A robot's wrist hangs on a 25 mm shaft between the two cheeks of the forearm. On each side a ring must keep the wrist's boss away from the bearing. From the middle of the wrist, the boss's face is at 24 mm, a 0.5 mm shim lies on it, and the inner ring of a sealed 6005 bearing begins at 31 mm. That ring is about 32 mm across at its face; the seal and outer ring beyond it must not be touched. Sideways thrust reaches 800 N when the arm brakes. End play is set with the shim, so the faces must be parallel. Make 600 a year.

The gap from shim to bearing is 31 − 24.5 = 6.5 mm, and that is the length. The outside is 31 mm: it bears on nearly all of the inner ring's face and stays just inside its edge, so it cannot rub the seal. The bore is 25.1 mm and slips over the shaft by hand.

The ring's smaller face has about 210 mm², so 800 N presses on it with 4 MPa. Any steel would do; C45 bar turns cleanly and resists dents in handling. Each ring is faced, drilled, bored and parted off, then set with that first face against the step of bored soft jaws and faced to length, which makes the second face parallel to the first. The edges of one face are broken, by only 0.3 mm to keep the seat wide, and blackening protects it without adding thickness that would upset the shim.

The part in CadQuery (millimetres):

```python
"""Wrist spacer. z = 0 is its face on the shim, 24.5 mm from the middle of the wrist; +z points to the bearing."""

import cadquery as cq

B6005 = (25, 47, 12)
SHIM_T = 0.5
CAP_SPIGOT = 3
CHEEK_Y = 46
TONGUE_FACE = 24
SPACER_D = 31
SPACER_L = CHEEK_Y - CAP_SPIGOT - B6005[2] - SHIM_T - TONGUE_FACE


def spacer(length):
    bore, r = B6005[0] / 2 + 0.05, SPACER_D / 2
    return (
        cq.Workplane("XY")
        .circle(r)
        .circle(bore)
        .extrude(length)
        .faces(">Z")
        .edges()
        .chamfer(0.3)
    )


result = spacer(SPACER_L)
```
